Our gas turbine travels without its fuel heads, which leaves 16 combustor ports open. One port gets a special cover with a vent. The other 15 need a plain one, so 180 a year.

Take the port's centre, on its flat face, as datum. The port's bore is 600 mm, and the face around it is 770 mm across. It has 12 M24 threads on a 720 mm circle, the first 15 degrees from the line that points to the shaft. The burner parts inside end level with the face and are held in by the cover alone. On the lowest ports they lean on it with about 2 kN in carriage.

The ports stand close together in a ring. Midway to each neighbour is a dividing plane, 396 mm to the side of the centre. The two planes close in toward the shaft by 9.8 degrees each, and the cover must stay inside both. It has to keep out rain and dirt on the road and at sea, and comes off on site.

This is a travelling lid with almost no load, so it is a flat blank of 15 mm S355, cut from plate and painted. Outline and holes come from the same cut, and 180 a year need no tooling.

The disc is 824 mm across and reaches 27 mm past the port's face. A full circle of that size would run into its neighbours, since the dividing planes are only 396 mm to the side of the centre. I therefore cut a flat on each side, parallel to the plane and 2 mm inside it. Two neighbouring covers then keep about 4 mm between them. The flats close in toward the shaft as the planes do, so the cover fits only one way round. Outside the nearest bolt holes they leave 17 mm of steel.

Twelve 26 mm holes match the port's own threads. The underside is plain, so it lies on the port's face and holds the burner parts in. Steel on steel does not keep rain out, though, so I bed each cover on a 3 mm bead of non-hardening sealing compound. It is laid on the port's face in an unbroken 672 mm circle before the cover is bolted on. The circle runs inside the threads, so water that creeps in past the bolts is still shut out. The compound stays soft, so the cover comes off on site, and the port's face is then wiped clean.

The model, in FreeCAD:

```python
"""Port cover. Round, with a flat toward each neighbour."""

from math import cos, radians, sin, tan
import FreeCAD as App
import Part
from FreeCAD import Vector

CLEARANCE = {24: 26}  # ISO 273 medium


def spaced(count):
    """Even angles in degrees, astride the line that points to the shaft."""
    return [180 / count + 360 * k / count for k in range(count)]


def circle_of(d, count, z=0):
    return [App.Rotation(Vector(0, 0, 1), a).multVec(Vector(d / 2, 0, z)) for a in spaced(count)]


def both_sides(points):
    """A half outline and its image across the first axis."""
    return [*points, *[(u, -v) for u, v in reversed(points)]]


CANS, CAN_R, CAN_LEAN = 16, 2000, 30
COVER_D = 824
COVER_T = 15
COVER_BOLTS = circle_of(720, 12, COVER_T)  # inside them the cover beds on a 3 mm bead of sealing compound, in a 672 mm circle
COVER_BOLT_SIZE = 24


def section(points):
    """A closed outline."""
    corners = [Vector(u, v, 0) for u, v in points]
    return Part.Face(Part.makePolygon(corners + corners[:1]))


def half_width(u):
    return (CAN_R - COVER_T * sin(radians(CAN_LEAN)) - u * cos(radians(CAN_LEAN))) * tan(radians(180 / CANS)) - 2


cover = Part.makeCylinder(COVER_D / 2, COVER_T)
outline = section(both_sides([(u, half_width(u)) for u in (-COVER_D, COVER_D)]))
cover = cover.common(outline.extrude(Vector(0, 0, COVER_T)))
cover = cover.cut([Part.makeCylinder(CLEARANCE[COVER_BOLT_SIZE] / 2, COVER_T, spot, Vector(0, 0, -1))
                   for spot in COVER_BOLTS])

result = cover.removeSplitter()
Part.show(result)
```
